Two batteries hang in a column inside the upright housing of a seafloor lander. This part closes the column from below and presses it against the carrier above.

Requirements, about the housing's axis:
- The lower battery is Ø72 with 3 mm rounded edges, and rests flat on the part.
- Three M5 rods pass at radius 40.5, at 60°, 180° and 300°. Lock nuts on them pull the part up.
- The rods end 13 mm below the battery. At least one turn of thread must show past the nuts, which are 6.2 mm high.
- The housing's bore is Ø98, and the part also has to centre the rods' free ends in it.
- A spare battery lead, up to 7 mm thick, must be able to pass the rim at 240° without being threaded through.
- Load: 2.3 kg of batteries, doubled by the crane's motion, so 45 N.
- It must not conduct.
- Yearly need: four.

Each rod carries only 15 N of battery weight, and the battery's flat face ends at radius 33, 7.5 mm from the rod's centre. That is hardly any bending, so a flat plastic disc will do. Acetal insulates, stays flat under the nuts and cuts cleanly on the laser, which makes the outline and all the openings in one program.

The disc is Ø97, half a millimetre clear of the bore all round, so it steadies the rods' ends yet slides in. Three 5.5 mm holes take the M5 rods, with 5 mm of material left outside them.

For thickness I take 5 mm. With the 6.2 mm nuts that makes 11.2 mm, so the rods stand 1.8 mm out of the nuts, about two turns of thread.

At 240° an 8 mm wide notch, open at the rim, reaches in to radius 36, the battery's own edge. A lead can be laid in from the side.

The part in CadQuery (millimetres):

```python
"""Main disc."""

import math
import cadquery as cq

clear = {3: 3.4, 4: 4.5, 5: 5.5, 6: 6.6, 8: 9, 10: 11}  # clearance holes, ISO 273 medium
column_angles = (60, 180, 300)
end_disc_t = 5
wire_hole = 8
main_bore = 100
main_rod_r = 40.5


def polar(r, angle, about=(0, 0)):
    return (about[0] + r * math.cos(math.radians(angle)), about[1] + r * math.sin(math.radians(angle)))


def circle_of(r, angles, about=(0, 0)):
    return [polar(r, a, about) for a in angles]


bore = main_bore
rod_r = main_rod_r

result = (
    cq.Workplane("XY")
    .circle(bore / 2 - 1.5)
    .extrude(end_disc_t)
    .pushPoints(circle_of(rod_r, column_angles))
    .circle(clear[5] / 2)
    .cutBlind(end_disc_t)
    .pushPoints([polar(bore / 2 - 4, 240)])
    .slot2D(2 * wire_hole + 4, wire_hole, 240)
    .cutBlind(end_disc_t)
)
```
